Two batteries of 31 kg each ride at the bottom of a removable rack inside a round, dry well. Design the tray they stand on.

Take the tray's centre as datum. Side by side, with a 12 mm gap on the x axis, the batteries cover 330 mm in x and 354 mm in y. Two M8 clamp rods pass down the gap at x = ±110 mm. Four M10 rack posts stand at radius 260 mm, at 45°, 135°, 225° and 315°.

The well is 601 mm inside. Four upright guide bars, 6.35 mm thick, reach in to radius 282 mm at 45°, 135°, 225° and 303°. Over their top 90 mm they taper back toward the wall, to a tip 3 mm deep. The rack must find them by itself as it is lowered blind.

When the buoy is knocked over, the pair pushes sideways with 610 N. A compass sits above, so avoid magnetic metal. One per buoy, 24 a year.

Non-magnetic and easily folded: that points to aluminium, here 5052 in 4.76 mm sheet, cut by laser. The tray is a 594 mm disc, which leaves 3.6 mm to the well's wall all round.

Four lips, each 220 mm wide, are folded up out of the disc itself, so there is nothing to weld. The floor stays flat for 1 mm past the batteries, then bends at a 7 mm radius. Slots at both ends of each fold keep it from tearing. The lips stand 35 mm above the floor. If one takes all 610 N at its top edge, it sees 610 × 35 / (220 × 4.76² / 6) = 26 MPa.

Each guide has a notch 9.4 mm wide that flares to about 36 mm at the rim, so the bars draw the tray into line. The notch at 303° lets the rack in one way only. Holes of 11 mm take the posts, and two of 9 mm the clamp rods.

The part in CadQuery (millimetres):

```python
"""Battery tray. Four lips keep the batteries from sliding."""

import math
import cadquery as cq

MEDIUM = 4.76
STOUT = 6.35
GUIDE_PLAY = 1.5
GUIDE_TURNS = (45, 135, 225, 303)  # one is set off, so that the rack and its compass go in one way only
RACK_D = 594
RACK_POST_R = 260
RACK_NOTCH_R = 279
NOTCH_LAND = 6
NOTCH_MOUTH = 40
BATTERY = (330, 171, 212)
BATTERY_GAP = 12
TRAY_LIP_W, TRAY_LIP_H, TRAY_BEND_R, TRAY_RELIEF, TRAY_PLAY = 220, 28, 7, 8, 1
TRAY_FOLD = (BATTERY[0] / 2 + TRAY_PLAY, BATTERY[1] + BATTERY_GAP / 2 + TRAY_PLAY)
CLAMP_ROD_X = 110
CLEAR = {3: 3.2, 4: 4.5, 5: 5.5, 6: 6.6, 8: 9, 10: 11, 12: 13.5, 16: 17.5}
QUARTERS = (0, 90, 180, 270)


def polar(r, angle):
    return r * math.cos(math.radians(angle)), r * math.sin(math.radians(angle))


def circle_of(r, count, start=0):
    return [polar(r, start + 360 * k / count) for k in range(count)]


RACK_POSTS = circle_of(RACK_POST_R, 4, 45)
CLAMP_RODS = [(-CLAMP_ROD_X, 0), (CLAMP_ROD_X, 0)]


def mirrored_arm(points):
    return [(u, -v) for u, v in points] + list(points[::-1])


def rack_plate():
    """A disc with a flared notch for each guide and a hole for each post."""
    half = STOUT / 2 + GUIDE_PLAY
    notch = mirrored_arm([(RACK_NOTCH_R, half), (RACK_NOTCH_R + NOTCH_LAND, half), (RACK_D / 2 + 1, NOTCH_MOUTH / 2)])
    plate = (
        cq.Workplane("XY")
        .circle(RACK_D / 2)
        .pushPoints(RACK_POSTS)
        .circle(CLEAR[10] / 2)
        .extrude(MEDIUM)
    )
    cutter = cq.Workplane("XY").polyline(notch).close().extrude(MEDIUM)
    for turn in GUIDE_TURNS:
        plate = plate.cut(cutter.rotate((0, 0, 0), (0, 0, 1), turn))
    return plate


TRAY_SIDES = [(turn, TRAY_FOLD[k % 2]) for k, turn in enumerate(QUARTERS)]


def tray_floor():
    floor = rack_plate()
    relief_y = (TRAY_LIP_W + TRAY_RELIEF) / 2
    for turn, fold in TRAY_SIDES:
        side = (
            cq.Workplane("XY", origin=(fold, 0, 0))
            .box(RACK_D, TRAY_LIP_W + 2 * TRAY_RELIEF, MEDIUM, centered=(False, True, False))
        )
        reliefs = (
            cq.Workplane("XY")
            .pushPoints([(fold, -relief_y), (fold, relief_y)])
            .slot2D(3 * TRAY_RELIEF, TRAY_RELIEF)
            .extrude(MEDIUM)
        )
        for cutter in (side, reliefs):
            floor = floor.cut(cutter.rotate((0, 0, 0), (0, 0, 1), turn))
    rods = cq.Workplane("XY").pushPoints(CLAMP_RODS).circle(CLEAR[8] / 2).extrude(MEDIUM)
    return floor.cut(rods)


def tray_lip(fold):
    outer = TRAY_BEND_R + MEDIUM
    return (
        cq.Workplane("XZ", origin=(fold, 0, outer))
        .moveTo(0, -outer)
        .threePointArc(polar(outer, -45), (outer, 0))
        .lineTo(outer, TRAY_LIP_H)
        .lineTo(TRAY_BEND_R, TRAY_LIP_H)
        .lineTo(TRAY_BEND_R, 0)
        .threePointArc(polar(TRAY_BEND_R, -45), (0, -TRAY_BEND_R))
        .close()
        .extrude(TRAY_LIP_W / 2, both=True)
    )


tray = tray_floor()
for turn, fold in TRAY_SIDES:
    tray = tray.union(tray_lip(fold).rotate((0, 0, 0), (0, 0, 1), turn))

result = tray
```
